A 390 mm wide plastic liner runs over a plain roller, 40 mm across, that hangs on a fixed shaft. The liner may wander towards the roller's free end, where something must stop its edge from slipping off. The liner's edge normally runs 7 mm inside the roller's end. The roller turns on a ball bearing that is flush with this end: the inner ring is 17 mm in the bore and about 20 mm outside, and only this ring may be touched. The shaft ends flush with the bearing and has an M8 thread in its end. The liner pulls with about 10 N, and its edge pushes with far less. An operator threads it by hand. Twenty are needed a year.

The edge needs a fence that stands still and rises above the roller, and the bearing needs an end washer. One piece does both jobs: a loop with a hub, held by the M8 screw.

The loop is 30 x 76 mm, of bars 4 mm wide and 3 mm thick. Its far side lies 38 mm from the axis, 18 mm above the roller's surface. Being open, it lets the operator see the liner's edge, and its rounded corners don't catch the film.

Aluminium 6061-T6 is enough for such a small push. The outline is laser-cut, then the back is milled away around a 19 mm hub that stays 1 mm proud. This hub seats on the shaft's end, which takes the screw's pull, and keeps the inner ring from sliding off. It also holds the loop 1 mm off the turning roller. An 8.4 mm hole takes the screw.

A hub as wide as the inner ring, with the usual 9 mm hole, could sit 0.5 mm off centre. It would then overhang the ring by 0.5 mm and rub on the turning part of the bearing. With that hole even a 19 mm hub could reach the ring's edge. The closer hole lets the 19 mm hub shift by only 0.2 mm, so it stays about 0.3 mm inside the edge.

CAD program (OpenSCAD, mm):

```openscad
// Liner keeper.

$fn = 96;

CLEARANCE = 8.4;  // close fit for M8, keeps the hub centred

KEEPER_HUB_D = 19;  // covers the shaft's end and stays within the bearing's inner ring
KEEPER_HUB_T = 1;
LINER_KEEPER_X = [-38, -8];
LINER_KEEPER_Y = [-38, 38];
LINER_KEEPER_T = 3;
BORDER = 4;
CORNER_R = 7;
WINDOW_R = 3;
NECK_R = 4;

eps = 0.01;

// A rectangle whose corners are rounded.
module rounded(xs, ys, r) {
    offset(r = r)
        offset(delta = -r)
            translate([xs[0], ys[0]])
                square([xs[1] - xs[0], ys[1] - ys[0]]);
}

module outline() {
    difference() {
        // the inner corners between the frame and the boss are filleted
        offset(r = -NECK_R)
            offset(delta = NECK_R)
                union() {
                    rounded(LINER_KEEPER_X, LINER_KEEPER_Y, CORNER_R);
                    circle(d = KEEPER_HUB_D + 2);
                }
        rounded(LINER_KEEPER_X + [BORDER, -BORDER], LINER_KEEPER_Y + [BORDER, -BORDER], WINDOW_R);
    }
}

module liner_keeper() {
    difference() {
        union() {
            linear_extrude(LINER_KEEPER_T)
                outline();
            translate([0, 0, -KEEPER_HUB_T])
                cylinder(d = KEEPER_HUB_D, h = KEEPER_HUB_T + LINER_KEEPER_T / 2);
        }
        translate([0, 0, -KEEPER_HUB_T - eps])
            cylinder(d = CLEARANCE, h = LINER_KEEPER_T + KEEPER_HUB_T + 2 * eps);
    }
}

liner_keeper();
```
